Turn a small servo's half revolution into a straight push: each link driven by this part must shift 14.1 mm between its two dead centres, and where there are two links they move in opposite directions. The servo's shaft has 15 serrations, 3.9 mm across, and stands 2.9 mm above a 5 mm shoulder, with an M2.5 thread in its end; the links run on bushes held by M2 screws, the first from 3.1 mm above that shoulder and a second, where there is one, from 7.3 mm. Each link is 2 mm thick. Stall torque is 0.4 N m, the drone flies in dry weather, and it has four such drives, so 400 are needed a year.

A shift of 14.1 mm over half a turn means a radius of 7.07 mm. Two M2 threads at that radius, opposite each other, serve one link or two.

At stall one link may take everything: 0.4 N m / 7.07 mm = 57 N across the crank's arm. The arms are 5.5 mm wide and 3 mm thick. Where they leave the 8 mm hub, 57 N × 3.1 mm on 15 mm³ gives 12 MPa in bending. The higher link pulls 6.8 mm above the arm's mid-thickness, so it also twists the arm: 57 N × 6.8 mm on 0.24 × 5.5 mm × (3 mm)² = 11.9 mm³ gives 33 MPa in shear, where 7075-T6 yields at some 290 MPa. The threads and serrations need the metal more than the arms do, which is why I use 7075-T6 and not a plastic servo horn.

The outline is laser-cut, the threads are drilled and tapped, and the serrations are broached, since a laser cannot cut teeth 0.25 mm deep cleanly enough to grip without play.

At 3 mm thick, the crank stands 0.1 mm above the shaft's end. The centre screw therefore clamps it onto the shoulder and does not bottom on the shaft.

CAD program (FreeCAD, mm):

```python
"""Crank."""

import math
import FreeCAD as App
import Part
from FreeCAD import Vector

LEVER = 10
THROW = LEVER * math.sin(math.radians(45))  # half a turn of the crank swings a lever by 90 degrees, from dead centre to dead centre
EYE = 5.5
CRANK_T = 3
SPLINE = (3.9, 3.4, 15)
HUB_R = 4
FILLET_R = 2


def spline_points(grow=0.0):
    """The servo's serrated output."""
    d, _, teeth = SPLINE
    return [Vector((d / 2 + grow - 0.25 * (k % 2)) * math.cos(k * math.pi / teeth), (d / 2 + grow - 0.25 * (k % 2)) * math.sin(k * math.pi / teeth), 0) for k in range(2 * teeth)]


def flip(p):
    """The point on the other side of the Y axis."""
    return Vector(-p.x, p.y, p.z)


# The fillet between hub and arm touches the arm's flank and the hub's circle
r = EYE / 2
cy = r + FILLET_R
cx = math.sqrt((HUB_R + FILLET_R) ** 2 - cy ** 2)
centre = Vector(cx, cy, 0)
on_arm = Vector(cx, r, 0)
on_hub = centre * (HUB_R / (HUB_R + FILLET_R))
towards = (on_arm - centre) + (on_hub - centre)
middle = centre + towards * (FILLET_R / towards.Length)

# Half of the outline, from the right eye over the hub to the left arm
half = [
    Part.Arc(Vector(THROW, -r, 0), Vector(THROW + r, 0, 0), Vector(THROW, r, 0)).toShape(),
    Part.LineSegment(Vector(THROW, r, 0), on_arm).toShape(),
    Part.Arc(on_arm, middle, on_hub).toShape(),
    Part.Arc(on_hub, Vector(0, HUB_R, 0), flip(on_hub)).toShape(),
    Part.Arc(flip(on_hub), flip(middle), flip(on_arm)).toShape(),
    Part.LineSegment(flip(on_arm), Vector(-THROW, r, 0)).toShape(),
]
other_half = [e.rotated(Vector(0, 0, 0), Vector(0, 0, 1), 180) for e in half]
outline = Part.Face(Part.Wire(half + other_half))
crank = outline.extrude(Vector(0, 0, CRANK_T))

points = spline_points()
spline = Part.Face(Part.makePolygon(points + [points[0]])).extrude(Vector(0, 0, CRANK_T))
crank = crank.cut(spline)

for x in (-THROW, THROW):
    crank = crank.cut(Part.makeCylinder(2 / 2, CRANK_T + 2, Vector(x, 0, -1)))  # M2

result = crank
Part.show(result)
```
